Background: a vending machine's heavy door turns on two upright 12 mm pins, each held by a plate on the cabinet. Sizes count from the pin's axis, to the right and to the back.
- The plate is welded to the front face of a level tube, 42 mm behind the pin; the tube starts 12 mm to the right.
- The door opens 110°. Its rear edge sweeps behind the pin at a radius of 40.4 mm.
- Fully open, a block on the door stops against the plate, 10 mm behind the pin and 15 to 32 mm to the right.
- The shut door's skin is 28 mm ahead.
- Load: 850 N down and 275 N sideways.
- 600 a year, alike above and below.

The shortest way from pin to tube is straight back, but the door's edge sweeps through there. The plate therefore goes round it as a swan neck. An arm runs to the right, with its back edge 10 mm behind the pin, and turns back only at 46 mm, clear of the 40.4 mm sweep. The same straight edge takes the door's stop.

The arm is 27 mm wide and 12.7 mm thick. With 850 N at 46 mm it carries 39 N m, or 54 MPa, and the sideways load adds at most 8 MPa, low enough in S235 that the door won't sag noticeably. The foot gives 64 mm of weld along the tube. The outline is laser-cut, with 5 mm radii at the bends, and the 12 mm pin hole is finished in a drill jig so that both pins stand true.

The model, in OpenSCAD:

```openscad
// Hinge plate. A swan neck that reaches the pin from the right, clear of the door's edge as it swings in.

$fn = 96;

T127 = 12.7;
FRAME_FRONT = 72;
HINGE = [-583, 30];
HINGE_PIN = 12;
HINGE_ARM = 10;

reach = FRAME_FRONT - HINGE[1];
eps = 0.01;

function unit(v) = v / norm(v);

// The arc of radius r that rounds corner p, on the way from a to b.
function fillet(a, p, b, r, steps = 24) =
    let (
        u = unit(a - p),
        v = unit(b - p),
        half = acos(u * v) / 2,
        centre = p + unit(u + v) * r / sin(half),
        start = p + u * r / tan(half) - centre,
        from = atan2(start[1], start[0]),
        sweep = sign(cross(-u, v)) * (180 - 2 * half)
    )
    [for (i = [0 : steps])
        let (t = from + sweep * i / steps)
        centre + r * [cos(t), sin(t)]];

module outline() {
    polygon(concat(
        [[0, -17]],
        fillet([0, -17], [70, -17], [110, reach], 5),
        [[110, reach], [46, reach]],
        fillet([46, reach], [46, HINGE_ARM], [0, HINGE_ARM], 5),
        [[0, HINGE_ARM]]
    ));
    translate([0, -3])
        circle(r = 15);
}

module plate() {
    difference() {
        linear_extrude(height = T127)
            outline();
        translate([0, 0, -eps])
            cylinder(d = HINGE_PIN, h = T127 + 2 * eps);
    }
}

plate();
```
